The rear body of a battery-driven screed has a 10 mm steel shelf with a large opening in it. We want its power electrics built up on the bench and slid in through the rear door as one unit, 40 times a year.

Each box has two M4 screws through 4 mm feet. Length, width and screw spacing in mm: charger 190 x 90, 178; motor driver 110 x 90, 98; fuse box 130 x 70, 118; two contactors 84 x 50, 72; safety relay 90 x 46, 78; radio 60 x 50, 48. Together they weigh 3.5 kg.

The body is 382 mm wide inside. Battery leads rise 224 mm behind its front wall. The shelf has two 6.6 mm holes, 187 mm behind that wall and 165 mm either side of the middle; its opening is central, 270 mm wide, and runs from 42 to 177 mm behind the wall. The body is closed, has no fan, and shakes on site.

With no fan, the charger's and driver's heat has to spread through whatever they stand on, so I choose an aluminium plate and leave it bare for good contact. It measures 360 x 197 mm, which holds all seven boxes and stays in front of the battery leads.

Threads set the thickness. At 6 mm, an M6 x 16 screw from below passes the 10 mm shelf and fills the plate's thread, and an M4 x 8 screw finds 4 mm of thread under each box's foot. No loose nuts are needed where a hand can't reach.

Fourteen M4 holes take the boxes. Two M6 holes, 15 mm from the rear edge, hold the tray where a fitter at the door can get at them before the battery goes in; the rest lies on the shelf.

The outline is laser-cut with 6 mm corners, and the holes are drilled and tapped in a jig.

The part in CadQuery (millimetres):

```python
"""Power tray. x = 0 is the body's middle, y = -123 the inside of its front wall, and z = 0 the shelf's top."""

import math
import cadquery as cq

TRAY_HALF, TRAY_Y, TRAY_T, TRAY_SCREWS = 180, (-325, -128), 6, [(-165, -310), (165, -310)]
DRIVER, CHARGER, CONTACTOR, SAFETY_RELAY = (110, 90, 40, 98), (190, 90, 55, 178), (84, 50, 62, 72), (90, 46, 80, 78)
FUSE_BOX = (130, 70, 36, 118)
RADIO = (60, 50, 26, 48)
TRAY_LAYOUT = {"Charger": (CHARGER, (-80, -180, 0)), "Motor driver": (DRIVER, (110, -180, 0)), "Fuse box": (FUSE_BOX, (104, -268, 0)), "Contactor-1": (CONTACTOR, (8, -274, 90)),
               "Contactor-2": (CONTACTOR, (-46, -274, 90)), "Safety relay": (SAFETY_RELAY, (-98, -276, 90)), "Radio": (RADIO, (-150, -272, 90))}  # place and turn


def polar(r, degrees):
    return r * math.cos(math.radians(degrees)), r * math.sin(math.radians(degrees))


def foot_screws(box, x=0, y=0, turn=0):
    """Where the two screws of a boxed unit stand."""
    return [(x + dx, y + dy) for dx, dy in (polar(box[3] / 2, turn), polar(-box[3] / 2, turn))]


tray = (
    cq.Workplane("XY")
    .moveTo(0, sum(TRAY_Y) / 2)
    .rect(2 * TRAY_HALF, TRAY_Y[1] - TRAY_Y[0])
    .extrude(TRAY_T)
    .edges("|Z")
    .fillet(6)
    .faces(">Z")
    .workplane(origin=(0, 0, 0))
    .pushPoints(TRAY_SCREWS)
    .hole(6)
    .pushPoints([p for box, at in TRAY_LAYOUT.values() for p in foot_screws(box, *at)])
    .hole(4)
)

result = tray
```
